- The large gear in the middle stage of a camera jib's drive, 1,000 a year.
- Datum: a shoulder on its shaft. Beyond it the seat is 8.98 mm across and 16.7 mm long, with a flat 0.5 mm deep from 8.5 to 14.5 mm.
- Driven by a hardened steel pinion: module 0.5, 17 teeth, no profile shift, 20 degrees, 29.75 mm away, from 0.5 mm before the datum to 8.5 mm after it. Ratio 6:1.
- Another gear turns 2 mm before the datum. A fixed boss, 18 mm across on the pinion's axis, starts 9 mm after it, and a plate 17 mm after it.
- A flange of 16 mm radius turns 42.8 mm away, up to 3 mm past the datum; its screw heads reach 6 mm past it.
- Torque: 2.4 N m, 3.6 at peaks, reversing.
- Low mass and small backlash are wanted; grease only at assembly.

Six to one on a 17-tooth pinion makes 102 teeth and a tip diameter of 52 mm, which passes the neighbouring flange by 0.8 mm.

At 3.6 N m the tooth force is 3.6 / 0.0255 = 141 N. On an 8 mm face this bends the teeth with about 82 MPa, which 7075-T6 bears at a third of steel's weight. Bare aluminium would wear against a hardened pinion, so the wheel is hard anodised. The coating grows on the flanks; the teeth are hobbed 0.05 mm thin to leave room for it. The same growth would close the 9 mm bore to 8.95 mm, too tight for the 8.98 mm seat, so the bore and the set screw's thread are plugged while the wheel is anodised.

The blank is turned from bar. Six 11 mm holes lighten the web and leave over 3 mm of rim under the teeth. A hub, 18 mm across and 7 mm long, clears the fixed boss and ends 2 mm before the plate. It lengthens the bonded seat to 15 mm, and its M4 set screw stands on the shaft's flat.

The model, in CadQuery:

```python
"""Second wheel. Its z runs along the shaft toward the plate; the datum, the shaft's shoulder, is at z = 47."""

import math
import cadquery as cq

SECOND_WHEEL = (0.5, 102, 0)
PRESSURE_ANGLE = 20
SECOND_WHEEL_BACKLASH = 0.05  # its teeth leave room for their hard anodising
SECOND_WHEEL_Y, SECOND_SEAT_D, SECOND_HUB_D, SECOND_HUB_L, SECOND_WINDOWS = (47, 55), 9, 18, 7, (16, 11, 6)  # the windows: radius of their circle, diameter, count


def polar(r, angle):
    return r * math.cos(math.radians(angle)), r * math.sin(math.radians(angle))


def pitch_d(gear):
    return gear[0] * gear[1]


def tip_d(gear):
    return gear[0] * (gear[1] + 2 + 2 * gear[2])


def root_d(gear):
    return gear[0] * (gear[1] - 2.5 + 2 * gear[2])


SECOND_SET_Y = SECOND_WHEEL_Y[1] + SECOND_HUB_L / 2


def gear_teeth(gear, y0, y1, backlash):
    """The gaps between involute teeth, which leave the first tooth on x."""
    (module, teeth, shift), pressure = gear, math.radians(PRESSURE_ANGLE)
    base, root, out = pitch_d(gear) / 2 * math.cos(pressure), root_d(gear) / 2, tip_d(gear) / 2 + 0.1 * module
    middle = 0.6 * root + 0.4 * out

    def involute(a):
        return math.tan(a) - a

    def flank(r, side):
        half = (math.pi / 2 - 2 * shift * math.tan(pressure) + backlash / module) / teeth + involute(math.acos(base / r)) - involute(pressure)
        return polar(r, side * math.degrees(half))

    gap = (
        cq.Workplane("XY", origin=(0, 0, y0))
        .moveTo(*flank(root, -1))
        .threePointArc(flank(middle, -1), flank(out, -1))
        .lineTo(out + module, 0)
        .lineTo(*flank(out, 1))
        .threePointArc(flank(middle, 1), flank(root, 1))
        .close()
        .extrude(y1 - y0)
        .val()
    )
    return cq.Workplane("XY").polarArray(0, 180 / teeth, 360, teeth).eachpoint(lambda loc: gap.moved(loc))


def second_wheel_blank():
    y0, y1 = SECOND_WHEEL_Y
    return (
        cq.Workplane("XY", origin=(0, 0, y0))
        .circle(tip_d(SECOND_WHEEL) / 2)
        .extrude(y1 - y0)
        .faces("<Z").edges().chamfer(0.3)
        .faces(">Z").edges().chamfer(0.5)
        .faces(">Z").workplane()
        .circle(SECOND_HUB_D / 2)
        .extrude(SECOND_HUB_L)
        .faces(">Z").edges().chamfer(0.4)
        .faces(">Z").workplane()
        .hole(SECOND_SEAT_D)
        .faces("<Z").edges(cq.selectors.RadiusNthSelector(0)).chamfer(0.3)
    )


def second_wheel_drilled():
    (r, d, count), (y0, y1) = SECOND_WINDOWS, SECOND_WHEEL_Y
    windows = cq.Workplane("XY", origin=(0, 0, y0)).polarArray(r, 0, 360, count).circle(d / 2).extrude(y1 - y0)
    set_screw = cq.Workplane("YZ", origin=(0, 0, SECOND_SET_Y)).circle(4 / 2).extrude(SECOND_HUB_D)
    return second_wheel_blank().cut(windows).cut(set_screw)


result = second_wheel_drilled().cut(gear_teeth(SECOND_WHEEL, *SECOND_WHEEL_Y, SECOND_WHEEL_BACKLASH))
```
